Four straps hold an exoskeleton's shells to the wearer's thighs. Each doubles back over itself and closes with hook tape. The wearer needs an end to take hold of, and that end has to carry the tape.

What it joins:
- Strap: webbing 50 wide and 1.5 thick, with loop pile outside. It lies round the thigh at about 75 mm radius.
- Hook tape: 48 wide, 82 long and 1.5 thick, one end rounded to 23 mm. It is sewn under this part, beyond the strap's end.

What it must do:
- Pass the strap's pull to the tape: about 30 N in walking, up to 60 N when tightened.
- Follow the thigh's curve without springing open.
- Bear sweat, and peeling many times a day.

40 a year.

The tab bridges strap and tape, so it has to be sewn to both and still bend. Rubber sheet does that, and it grips well in damp fingers. It is cut flat and curves with the strap.

The length is the tape's 82 mm, 20 mm of bare tip, and 25 mm that laps the strap's end for stitching: 127 in all. The width equals the strap's 50 mm, which leaves 1 mm beside the tape, so no hooks reach past the edge to scratch skin. The tip is rounded to 24 mm to match the tape and has no corner to catch on clothes.

The bare tip is what the fingers lift. With only the 1 mm of margin that the sides have, the hooks would pin the tip to the pile, and the fingers would lack 19 mm of hold. The bare tip has no tape under it and runs on straight, so it stands at least 1.5 mm off the pile. The tape holds over its whole 82 mm, on which 60 N makes 0.016 MPa in shear, well within what hook tape holds.

At 2 mm thick the section is 100 mm², and 60 N makes only 0.6 MPa. The thickness is there for the fingers, not for strength.

The part in build123d (millimetres):

```python
"""Strap tab."""

import math
from build123d import *

STRAP_W = 50
WEB_T = 1.5
THIGH_R = 73
TAB_T = 2
TAB_L = 127
TAB_TIP = 22  # straight, before the curve; the first 20 have no tape under them, for the fingers
TAB_TURN = 76
SEAM = (1, 0.3)  # width and depth of a seam in cloth


def polar(radius, angle):
    return radius * math.cos(math.radians(angle)), radius * math.sin(math.radians(angle))


def rounded(corners):
    """A closed outline through corners (x, y, radius)."""
    with BuildSketch() as outline:
        with BuildLine():
            Polyline([c[:2] for c in corners], close=True)
        make_face()
        for x, y, radius in corners:
            if radius:
                fillet(outline.vertices().sort_by_distance((x, y, 0))[0], radius)
    face = outline.face()
    return face if face.normal_at().Z > 0 else -face


def facet(azimuth, lean, distance):
    """A plane that faces outward at an azimuth about z, and leans in at the top."""
    level, rise = polar(1, lean)
    out = Vector(*polar(level, azimuth), rise)
    return Plane(out * distance, x_dir=(*polar(1, azimuth + 90), 0), z_dir=out)


class Wall:
    """A wall of one thickness that runs over facets, rolled from each into the next.

    The facets are its outer face, or lie proud beneath it. Each wing lists (facet, radius) going away from the base facet; a
    negative radius is hollow. Outlines and places on it are given in the flat: u along it and v up, as on the base facet.
    """

    def __init__(self, base, thickness, *wings, proud=0.0):
        self.thickness, rise = thickness, proud - thickness / 2
        self.base, self.wings = base.offset(rise), []
        for wing in wings:
            on, rolls = self.base, []
            for plane, radius in wing:
                normal, way = on.to_local_coords(on.origin + plane.z_dir), -1 if radius > 0 else 1
                angle, toward = math.acos(normal.Z), Vector(normal.X, normal.Y).normalized()
                corner = toward * ((plane.offset(rise).origin - on.origin).dot(plane.z_dir) / math.sin(angle))
                across, radius = toward * -way, abs(radius + rise)
                start = corner - across * radius * math.tan(angle / 2)
                axis = Axis(on.from_local_coords(start + Vector(0, 0, way * radius)), on.from_local_coords(across.cross(Vector(0, 0, way))) - on.origin)
                rolls.append(dict(on=on, start=start, across=across, radius=radius, way=way, axis=axis, length=radius * angle))
                on = rolls[-1]["next"] = self.tangent(rolls[-1], radius * angle)
            self.wings.append(rolls)

    @staticmethod
    def tangent(roll, run):
        axis = roll["axis"]
        turn = Pos(axis.position) * Location((0, 0, 0), axis.direction, math.degrees(run / roll["radius"])) * Pos(-axis.position)
        return Plane(turn * roll["on"].location * Pos(roll["across"] * -run))

    def at(self, u, v, out=0.0):
        """The place (u, v) on the outer face, with z outward."""
        plane = self.base
        for rolls in self.wings:
            for roll in rolls:
                run = (Vector(u, v) - roll["start"]).dot(roll["across"])
                if run <= 0:
                    break
                plane = self.tangent(roll, min(run, roll["length"]))
        return plane.location * Pos(u, v, self.thickness / 2 + out)

    def flat(self, point, u=0.0, v=0.0):
        """Where a point on or near the wall lies in the flat."""
        for _ in range(30):
            off = Plane(self.at(u, v)).to_local_coords(Vector(point))
            u, v = u + 0.7 * off.X, v + 0.7 * off.Y
        return u, v

    def seam(self, start, end, size=SEAM, inside=False):
        """The groove of a seam that runs straight in the flat, on the outer face or the inner."""
        (ua, va), (ub, vb) = start[:2], end[:2]
        heading = Rot(0, 0, math.degrees(math.atan2(vb - va, ub - ua)))
        places = [self.at(ua + (ub - ua) * k / 4, va + (vb - va) * k / 4, -self.thickness * inside) * heading * Plane.YZ.location for k in range(5)]
        section, run = Face.make_rect(size[0], 2 * size[1]), places[-1].position - places[0].position
        if abs(run.length - math.hypot(ub - ua, vb - va)) < 1e-6:
            return Solid.extrude(places[0] * section, run)
        return Solid.make_loft([place * section.outer_wire() for place in places])

    def rolled(self, patch, roll):
        def curve(edge, out):
            points = [edge @ (k / 10) for k in range(11)]
            return Edge.make_spline([self.tangent(roll, (p - roll["start"]).dot(roll["across"])).from_local_coords((p.X, p.Y, out)) for p in points])

        axis, before = roll["axis"], self.tangent(roll, -1)
        fence = Shell([Face.make_surface_from_curves(curve(e, -self.thickness), curve(e, self.thickness)) for e in patch.edges()])
        section = Plane(before.from_local_coords(roll["start"] - roll["across"]), x_dir=axis.direction, z_dir=axis.direction.cross(before.z_dir))
        sector = Solid.revolve(Face.make_rect(2000, self.thickness, section), math.degrees((roll["length"] + 2) / roll["radius"]), axis)
        return min(sector.split(fence, keep=Keep.ALL), key=lambda s: s.bounding_box().diagonal)

    def solid(self, outline):
        def parted(faces, roll, run):
            line = Plane(roll["start"] + roll["across"] * run, z_dir=roll["across"])
            pieces = [f for face in faces for f in face.split(line, keep=Keep.ALL)]
            return [[f for f in pieces if side * line.to_local_coords(f.center()).Z > 0] for side in (-1, 1)]

        def level(faces, plane):
            return [Solid.extrude(plane.offset(-self.thickness / 2) * face, plane.z_dir * self.thickness) for face in faces]

        parts, middle = [], [outline]
        for rolls in self.wings:
            middle, wing = parted(middle, rolls[0], 0)
            for roll, after in zip(rolls, rolls[1:] + [None]):
                patches, wing = parted(wing, roll, roll["length"])
                parts += [self.rolled(patch, roll) for patch in patches]
                patches, wing = parted(wing, after, 0) if after else (wing, [])
                parts += level(patches, roll["next"])
        faces = [f for part in level(middle, self.base) + parts for f in part.faces()]
        corners = [sorted(tuple(round(c, 2) + 0 for c in v) for v in f.vertices()) for f in faces]
        return Solid(Shell([f for f, c in zip(faces, corners) if corners.count(c) == 1]))


def sector(radii, start, end, corner):
    """A piece of a ring between two angles."""
    with BuildSketch() as piece:
        with BuildLine():
            for radius in radii:
                CenterArc((0, 0), radius, start, end - start)
            for angle in (start, end):
                Line(*(polar(radius, angle) for radius in radii))
        make_face()
        fillet(piece.vertices(), corner)
    face = piece.face()
    return face if face.normal_at().Z > 0 else -face


LAYER = WEB_T + 0.05  # one layer of webbing on another
TAB_R = THIGH_R + LAYER + WEB_T / 2 + TAB_T
TAB = Wall(facet(0, 0, TAB_R), TAB_T, [(facet(TAB_TURN, 0, TAB_R), TAB_R)])
TAB_OUTLINE = [(-TAB_TIP, -STRAP_W / 2, 24), (TAB_L - TAB_TIP, -STRAP_W / 2, 2), (TAB_L - TAB_TIP, STRAP_W / 2, 2), (-TAB_TIP, STRAP_W / 2, 24)]

with BuildPart() as tab:
    add(TAB.solid(rounded(TAB_OUTLINE)))

result = tab.part
```
